The rear of a forklift's overhead guard stands on two of these, one on each side of the hood.

- Bottom: welded square onto a foot plate, 652 mm above the floor.
- Top: ends 1,977 mm above the floor and 119 mm ahead of the foot, square to a line that leans 14° forward. A wedge under the roof rail is welded there.
- Inner face: a hood hinge plate, up to 975 mm high, needs a plumb surface.
- Outer face: an emergency stop station at 1,110 mm, on two M5 screws 86 mm apart.
- Load: if the rated 2,000 kg comes to rest across the rear ends of the roof rails, each takes 10 kN.
- Used outdoors; 400 a year.

Foot and top are 119 mm apart, so 10 kN from the roof also bends the post with 1.19 kN m. A rectangular tube of 63.5 × 44.45 mm with a 4.76 mm wall has 14,300 mm³ in that direction: 83 MPa of bending and 11 MPa of compression, against 235.

One bend is enough. The tube stays plumb to about 1,330 mm, above both hinge and stop station, and then turns forward by 14°. The radius of 1,400 mm is 22 times the tube's depth, so the walls stay flat. Both ends are sawn square, since the wedge takes up the angle.

The wall holds an M5 thread of about six turns, so the stop station needs no inserts. The holes are tapped in both side faces, which makes one piece fit left and right. The two on the inner face hold no stop station, though, and the tube is closed at its foot: if they stayed open outdoors, rain would gather in it and rust it from within. So after painting, each of these two is closed with an M5 × 5 set screw and threadlocker, 800 a year. The set screws sit flush, because cables run up this face.

CAD program (CadQuery, mm):

```python
"""Rear post. z is the height above the floor, x runs rearward from the front axle, and y = 0 is the post's own middle."""

import math
import cadquery as cq

T5 = 4.76
T13 = 12.7
T19 = 19.05
SEAT_Z = 620
POST = (63.5, 44.45)
POST_WALL = T5
ROOF_Z = 2022
REAR_POST_X, REAR_LEAN, REAR_KNEE, REAR_POST_R = 1314, 14, 1500, 1400
POST_CAP = 14  # a solid wedge between the post's square end and the roof rail, in place of a mitre
STOP_Z = 1110
STOP_SCREWS = (-43, 43)


def sin(a):
    return math.sin(math.radians(a))


def cos(a):
    return math.cos(math.radians(a))


def tan(a):
    return math.tan(math.radians(a))


REAR_FOOT_Z = SEAT_Z + T19 + T13
REAR_TOP_Z = ROOF_Z - POST[0] / 2 - POST_CAP * cos(REAR_LEAN)
KNEE_TANGENT = REAR_POST_R * tan(REAR_LEAN / 2)  # from the knee's corner to each end of its arc

rear_post_line = (
    cq.Workplane("XZ")
    .moveTo(REAR_POST_X, REAR_FOOT_Z)
    .lineTo(REAR_POST_X, REAR_KNEE - KNEE_TANGENT)
    .tangentArcPoint(
        (REAR_POST_X - KNEE_TANGENT * sin(REAR_LEAN), REAR_KNEE + KNEE_TANGENT * cos(REAR_LEAN)),
        relative=False,
    )
    .lineTo(REAR_POST_X - (REAR_TOP_Z - REAR_KNEE) * tan(REAR_LEAN), REAR_TOP_Z)
    .wire()
)


def bar(width, depth, radius):
    """A solid bar with rounded corners along the post's line."""
    section = cq.Sketch().rect(width, depth).vertices().fillet(radius).reset()
    return (
        cq.Workplane("XY", origin=(REAR_POST_X, 0, REAR_FOOT_Z))
        .placeSketch(section)
        .sweep(rear_post_line)
    )


def tube(size, wall):
    return bar(*size, 1.5 * wall).cut(bar(size[0] - 2 * wall, size[1] - 2 * wall, 0.5 * wall))


# M5; on the inner face a set screw closes each
screw_holes = (
    cq.Workplane("XZ", origin=(REAR_POST_X, 0, STOP_Z))
    .pushPoints([(0, z) for z in STOP_SCREWS])
    .circle(2.5)
    .extrude(POST[1], both=True)
)

result = tube(POST, POST_WALL).cut(screw_holes)
```
